Between the enamelled winding of a 400 V motor and its laminated core there must be insulation along every slot, 36,000 slots a year. The core is 84 mm long. Each slot lies between two teeth whose midlines stand 15° either side of its own; tooth flanks are 4.5 mm from those midlines, and the slot runs from 31 to 48.5 mm from the motor's axis, measured along a tooth. Its corners have a 0.5 mm radius, and the tooth tips overhang the flanks by 1.5 mm. Wire of 0.63 mm is wound in through the gap between the tips, and a wedge then closes that gap from inside. The winding runs hot, to class F.

One piece of film lines the whole slot, so there is no seam where wire could reach the iron. It is PET faced with aramid paper, 0.25 mm thick, cut on a steel-rule die and creased hot over a form along five lines. A moulded liner would need thicker walls and take room from the copper.

The outside of each bend has a 0.55 mm radius, so the film seats against the 0.5 mm corners. At the gap the film turns in with two legs, 2.5 mm from the tooth flanks. They pass the tooth tips by 1 mm, so the wire cannot scrape a bare edge, and they give the wedge something to lap. The liner is 89 mm long and stands 2.5 mm out of the core at each end, which lengthens the path from the wire to the end laminations.

The model, in build123d:

```python
"""Slot liner. Lines a whole slot in one piece, and is open between the shoes only; z = 0 is the middle of the core."""

import math
from build123d import *

CORE_L = 84
TEETH = 12
TOOTH_W = 9
SLOT_FROM = 31
SLOT_TO = 48.5
LINER_T, LINER_BEND, LINER_PROUD, LINER_LEG = 0.25, 0.3, 2.5, 2.5


def turned(point, angle):
    c, s = math.cos(math.radians(angle)), math.sin(math.radians(angle))
    return (point[0] * c - point[1] * s, point[0] * s + point[1] * c)


def slot_outline(flank, near, far):
    """The room between the two teeth beside +y: flank from the middle of each, and from near to far along it."""
    half = 180 / TEETH
    (x0, y0), (x1, y1) = (turned((flank, y), half) for y in (near, far))
    mouth, floor = (y / math.cos(math.radians(half)) for y in (near, far))
    with BuildSketch() as outline:
        Polygon((0, mouth), (-x0, y0), (-x1, y1), (0, floor), (x1, y1), (x0, y0), align=None)
    return outline.sketch


with BuildPart() as liner:
    for inset, mode in ((0, Mode.ADD), (LINER_T, Mode.SUBTRACT)):
        with BuildSketch() as outline:
            add(slot_outline(TOOTH_W / 2 + inset, SLOT_FROM + inset, SLOT_TO - inset))
            fillet(outline.vertices(), LINER_BEND + LINER_T - inset)
        extrude(amount=CORE_L / 2 + LINER_PROUD, both=True, mode=mode)
    extrude(slot_outline(TOOTH_W / 2 + LINER_LEG, SLOT_FROM - 1, SLOT_FROM + 1), CORE_L, both=True, mode=Mode.SUBTRACT)

result = liner.part
```
